- Joins a clear dome to the front of a PVC pipe hull on an underwater camera vehicle, permanently and watertight to 10 m.
- Datum: the plane of the dome's flat seat, and the hull axis.
- Dome: acrylic, rim 130 mm across, flange 3 mm thick, seat flat from 57 to 65 mm radius. The inside of its shell is not accurate and must not be used to locate it.
- Pipe: 114.3 mm outside, 102.3 mm bore, its end 5 mm behind the datum.
- An electronics tray, 94 mm wide and 5 mm thick with its underside on the axis, passes through.
- A frame's front face stands 45 mm behind the datum.
- Water presses the dome on with about 1,300 N. Inside pressure of up to 0.2 bar pushes it off.
- Two needed a year.

PVC lets the ring be solvent-cemented to the pipe, and at two a year it is simply turned from hollow bar.

The rear socket is 114.5 mm in bore and 20 mm long, so the cement has a long overlap. A 5 mm floor stops on the pipe's end and carries the water's push inward to it from the dome's wider seat.

In front, a recess 130.3 mm across and 2 mm deep centres the dome by its rim, the one diameter that can be trusted. The flange stands 1 mm proud of it, which leaves a corner for a bead of sealant. Inside pressure pulls on the bonded seat with only about 200 N over 3,000 mm², or 0.07 MPa.

The 98 mm bore clears the tray's upper corners, at 47.3 mm radius, by 1.7 mm. The outside is 134 mm, which leaves a lip 1.85 mm wide round the dome and almost 10 mm of wall round the pipe.

CAD program (build123d, mm):

```python
"""Dome ring. Cemented over the tube's end. The dome lies on its flat seat and is centred by its rim in the recess: nothing touches the shell's untooled inside."""

from build123d import *

HULL_D = 114.3
DOME_RIM_D = 130
DOME_RING_D = 134
DOME_RING_FLOOR, DOME_RING_SOCKET, DOME_RING_PLAY, DOME_RING_BORE, DOME_RECESS, DOME_GLUE = 5, 20, 0.2, 98, 2, 0.15
EDGE = 0.5


def turned(*profile):
    """A half section (r, z), ready to revolve about Z."""
    with BuildSketch(Plane.XZ) as section:
        with BuildLine():
            Polyline(*profile, close=True)
        make_face()
    return section.sketch


r, bore, recess = DOME_RING_D / 2, DOME_RING_BORE / 2, DOME_RIM_D / 2 + DOME_GLUE
socket, back = (HULL_D + DOME_RING_PLAY) / 2, -DOME_RING_FLOOR - DOME_RING_SOCKET
with BuildPart() as ring:
    revolve(turned((bore + EDGE, 0), (recess, 0), (recess, DOME_RECESS - EDGE), (recess + EDGE, DOME_RECESS), (r, DOME_RECESS), (r, back + EDGE), (r - EDGE, back),
                   (socket + EDGE, back), (socket, back + EDGE), (socket, -DOME_RING_FLOOR), (bore + EDGE, -DOME_RING_FLOOR), (bore, -DOME_RING_FLOOR + EDGE), (bore, -EDGE)), Axis.Z)

result = ring.part
```
